- Floor of a quadcopter's box frame. Datum: rotors' centre; x left, y aft, mm.
- 1 mm walls, 16 mm tabs: x±97 at y-312/-190/-105/-45; x±80.5 at y-4/45.5/95; x±102 at y140/185/265; y318 at x±84; y-335 at x±40.
- M3 spacers: (±97,313) (±97,160) (±94,-8) (±92,-130) (±92,-214) (±92,-437).
- Arms, 64 wide, run inward from (±625,-425), swept 15° forward, and (±505,425), swept 42° aft. M4 at 473.5/524 inward, ±26 across; 502, central.
- Leg sockets (±75.7,-226.2), facing 21° forward, and (±60.8,123.6), 8° aft: M4 at (-37,0) (31,±7.5). Legs, Ø20, leave at 44°.
- M3: boards (±45,-9/81), dampers (±48,-186/-70), fuse (-62,156/194).
- M4: case (±93,185/240/295), pods (±68/±88,-181/-149), nose bridge (±92,-421/-357). M6 eye: (0,-42).
- Antennas Ø6.35 (±88,2); grommets Ø10 (±78,-26); lead ties (±28,-205).
- Battery liner 142.4x96.4 passes at (0,259); leads and air pass ahead of it.
- Electronics above need shelter from spray.
- Landing: 660 N per rear foot, 262 outboard.
- 40 yearly.

Nearly everything bolts to this floor, so it is one flat sheet: 2 mm 6061-T6, laser-cut, brushed and anodised. A flat blank takes this hole pattern without tooling.

The outline runs out as a 64 mm wide wing under each arm and draws in to 202 mm at the waist. Outer corners have a 5 mm radius.

Between y = -349 and y = 132 there is no large opening apart from the four leg slots. That keeps spray off the electronics and leaves full sheet around the front leg sockets. Six 4 mm drains let water out. The large openings lie at the ends: a window in the nose, and ways for packs, leads and air at the tail.

Wall slots are 1.5 x 16.5 mm, which gives the tabs 0.5 mm of play for glue. Leg slots are about 33 x 22 mm, because a 20 mm tube at 44 degrees cuts a 28 mm long ellipse.

I expect stress near yield beside the leg sockets in the specified landing, so a drop test is needed.

The model, in CadQuery:

```python
"""Bottom plate."""

import math
import cadquery as cq

CLEAR = {3: 3.4, 4: 4.5, 5: 5.5, 6: 6.6}  # clearance holes
CLINCH_HOLE = {3: 4.2, 4: 5.4}
ARM_Z = 330
FRONT_X, REAR_X, MOTOR_Y = 625, 505, 425
FRONT_SWEEP, REAR_SWEEP = 15, 42
CLAMP_W = 64
CLAMP_H = 58
CLAMP_BOLT = 26
INNER_CLAMP = -524
CROSS_PIN = -502
ROOT_X = -402
ROOT_SCREW = -71.5
PLATE_T, WALL_T = 2, 1
FLOOR = ARM_Z - CLAMP_H / 2
WAIST_X, TAIL_X, TAIL_Y, NOSE_Y, WAIST_Y, WING_END, PLATE_R = 101, 106, 322, -445, (-10, -205), -448, 5
TAB_L, TAB_PLAY = 16, 0.5
SIDE_WALL_X, REAR_WALL_X, TAIL_WALL_Y, FRONT_WALL_Y = 97, 102, 318, -335
WAIST_TABS, REAR_TABS, NOSE_TABS, TAIL_TABS, FRONT_TABS = (-190, -105, -45), (140, 185, 265), (-390, -312), (-84, 84), (-40, 40)
GROMMET_HOLE = 10
TIE_INSIDE = (12, 8.5)
TIE_W = 3.6
TIE_T = 1
LEAD_TIES = [(28, -205), (-28, -205)]
SPLASH_X = 80
SPLASH_TABS = (-4, 45.5, 95)
DRAIN_D, DRAINS = 4, [(s * x, y) for x, y in [(64, 96), (16, -188), (16, -326)] for s in (1, -1)]
EYE_AT = (0, -42)
SPACERS = [(s * x, y) for x, y in [(97, 313), (97, 160), (94, -8), (92, -130), (92, -214), (92, -437)] for s in (1, -1)]
ROD_AT = [(88, 2), (-88, 2)]
SMA_HOLE = 6.5
FOOT_X, FRONT_FOOT_Y, REAR_FOOT_Y, FRONT_SPLAY, REAR_SPLAY = 320, -320, 160, 21, 8
LEG_D = 20
LEG_LEAN = 44
KNEE_Z = 30
HEEL_SCREW, LUG_SCREWS = (-37, 0), [(31, -7.5), (31, 7.5)]
BASE_SCREWS = [HEEL_SCREW, *LUG_SCREWS]
LEG_REACH = (FLOOR - KNEE_Z) * math.tan(math.radians(LEG_LEAN))
CASE_SCREWS = [(x, y) for x in (-93, 93) for y in (185, 240, 295)]
PACK_Y = 259
PACK_HATCH, LEAD_HATCH = (143, 97), (48, 30, 147)
FUSE_AT = (-62, 175)
FUSE_SCREWS = [(0, -19), (0, 19)]
BOARD_Y = 36
BOARD_SCREWS = [(x, y) for x in (-45, 45) for y in (-45, 45)]
AVIONICS_Y = -128
DAMPERS = [(x, y) for x in (-48, 48) for y in (-58, 58)]
BRIDGE_SCREWS = [(x, y) for x in (-92, 92) for y in (-421, -357)]
POD_X = 78
POD_Y = -165
CLEVIS_SCREWS = [(x, y) for x in (-10, 10) for y in (-16, 16)]
POD_LEAD_HOLE = (POD_X, -26)


def sin(angle):
    return math.sin(math.radians(angle))


def cos(angle):
    return math.cos(math.radians(angle))


def place(x, y, heading=0):
    return cq.Location((x, y, 0), (0, 0, 1), heading)


def plan(place, x=0, y=0):
    return tuple((place * cq.Location((x, y, 0))).toTuple()[0][:2])


def moved(points, x=0, y=0):
    return [(a + x, b + y) for a, b in points]


ARMS = [place(FRONT_X, -MOTOR_Y, -FRONT_SWEEP), place(-FRONT_X, -MOTOR_Y, 180 + FRONT_SWEEP),
        place(-REAR_X, MOTOR_Y, 180 - REAR_SWEEP), place(REAR_X, MOTOR_Y, REAR_SWEEP)]
ROOTS = [arm * place(ROOT_X, 0) for arm in ARMS]
LEG_HEADINGS = [-FRONT_SPLAY, 180 + FRONT_SPLAY, 180 - REAR_SPLAY, REAR_SPLAY]
LEGS = [place(x, y, a) for (x, y), a in zip([(FOOT_X, FRONT_FOOT_Y), (-FOOT_X, FRONT_FOOT_Y), (-FOOT_X, REAR_FOOT_Y), (FOOT_X, REAR_FOOT_Y)], LEG_HEADINGS)]
SOCKETS = [leg * place(-LEG_REACH, 0) for leg in LEGS]
ARM_BOLTS = [(INNER_CLAMP, -CLAMP_BOLT), (INNER_CLAMP, CLAMP_BOLT), (CROSS_PIN, 0)]
ROOT_SCREWS = [plan(root, ROOT_SCREW, y) for root in ROOTS for y in (-CLAMP_BOLT, CLAMP_BOLT)]
BELLY_SCREWS = ROOT_SCREWS + [plan(socket, x, y) for socket in SOCKETS for x, y in BASE_SCREWS]
CLEVIS_NUTS = [(s * POD_X + x, POD_Y + y) for s in (1, -1) for x, y in CLEVIS_SCREWS]


def rounded_slots(points, width, height, radius):
    return (
        cq.Workplane("XY")
        .pushPoints(points)
        .rect(width, height)
        .extrude(PLATE_T)
        .edges("|Z")
        .fillet(radius)
    )


def tie_slots(ties):
    points = [(x + s * (TIE_INSIDE[0] / 2 + TIE_T), y) for x, y in ties for s in (1, -1)]
    return rounded_slots(points, 2 * TIE_T + 0.5, TIE_W + 1.4, 0.5)


def frame_plate(block_screws, nose_tabs, front_tabs=()):
    """Outline, wall slots, and the holes for spacers, arms and leg sockets."""
    front, rear, side = ARMS[0], ARMS[3], CLAMP_W / 2
    rear_tip, front_tip = plan(rear, WING_END, side), plan(front, WING_END, -side)
    half = [(TAIL_X, TAIL_Y), (TAIL_X, rear_tip[1] - (rear_tip[0] - TAIL_X) * sin(REAR_SWEEP) / cos(REAR_SWEEP)), rear_tip, plan(rear, WING_END, -side),
            (WAIST_X, WAIST_Y[0]), (WAIST_X, WAIST_Y[1]), plan(front, WING_END, side), front_tip,
            (WAIST_X, front_tip[1] + (front_tip[0] - WAIST_X) * sin(FRONT_SWEEP) / cos(FRONT_SWEEP)), (WAIST_X, NOSE_Y)]
    sides = [(SIDE_WALL_X, WAIST_TABS + nose_tabs), (SPLASH_X + WALL_T / 2, SPLASH_TABS), (REAR_WALL_X, REAR_TABS)]
    ends = [(TAIL_WALL_Y, TAIL_TABS), (FRONT_WALL_Y, front_tabs)]
    return (
        cq.Workplane("XY")
        .polyline([(-x, y) for x, y in half] + half[::-1])
        .close()
        .extrude(PLATE_T)
        .edges("|Z")
        .fillet(PLATE_R)
        .pushPoints([(s * x, y) for x, tabs in sides for y in tabs for s in (1, -1)])
        .rect(WALL_T + TAB_PLAY, TAB_L + TAB_PLAY)
        .cutBlind(PLATE_T)
        .pushPoints([(x, y) for y, tabs in ends for x in tabs])
        .rect(TAB_L + TAB_PLAY, WALL_T + TAB_PLAY)
        .cutBlind(PLATE_T)
        .pushPoints(SPACERS)
        .circle(CLEAR[3] / 2)
        .cutBlind(PLATE_T)
        .pushPoints(block_screws + [plan(arm, x, y) for arm in ARMS for x, y in ARM_BOLTS])
        .circle(CLEAR[4] / 2)
        .cutBlind(PLATE_T)
    )


plate = frame_plate(BELLY_SCREWS, NOSE_TABS[1:], FRONT_TABS)

# Ways for packs, leads and air into the lower case, and a window in the open nose; under the electrics the floor is shut
for size, y in [(PACK_HATCH, PACK_Y), (LEAD_HATCH[:2], LEAD_HATCH[2]), ((84, 26), 187), ((136, 78), -388)]:
    plate = plate.cut(rounded_slots([(0, y)], *size, 5))

for socket, heading in zip(SOCKETS, LEG_HEADINGS):
    plate = plate.pushPoints([plan(socket, 1)]).slot2D(LEG_D / cos(LEG_LEAN) + 5, LEG_D + 2, heading).cutBlind(PLATE_T)

plate = plate.cut(tie_slots(LEAD_TIES))

for points, diameter in [
    (moved(BOARD_SCREWS, y=BOARD_Y), CLINCH_HOLE[3]),
    (CASE_SCREWS + CLEVIS_NUTS, CLINCH_HOLE[4]),
    (moved(DAMPERS, y=AVIONICS_Y) + moved(FUSE_SCREWS, *FUSE_AT), CLEAR[3]),
    (BRIDGE_SCREWS, CLEAR[4]),
    ([EYE_AT], CLEAR[6]),
    (DRAINS, DRAIN_D),
    (ROD_AT, SMA_HOLE),
    ([(s * POD_LEAD_HOLE[0], POD_LEAD_HOLE[1]) for s in (1, -1)], GROMMET_HOLE),
]:
    plate = plate.pushPoints(points).circle(diameter / 2).cutBlind(PLATE_T)

result = plate
```
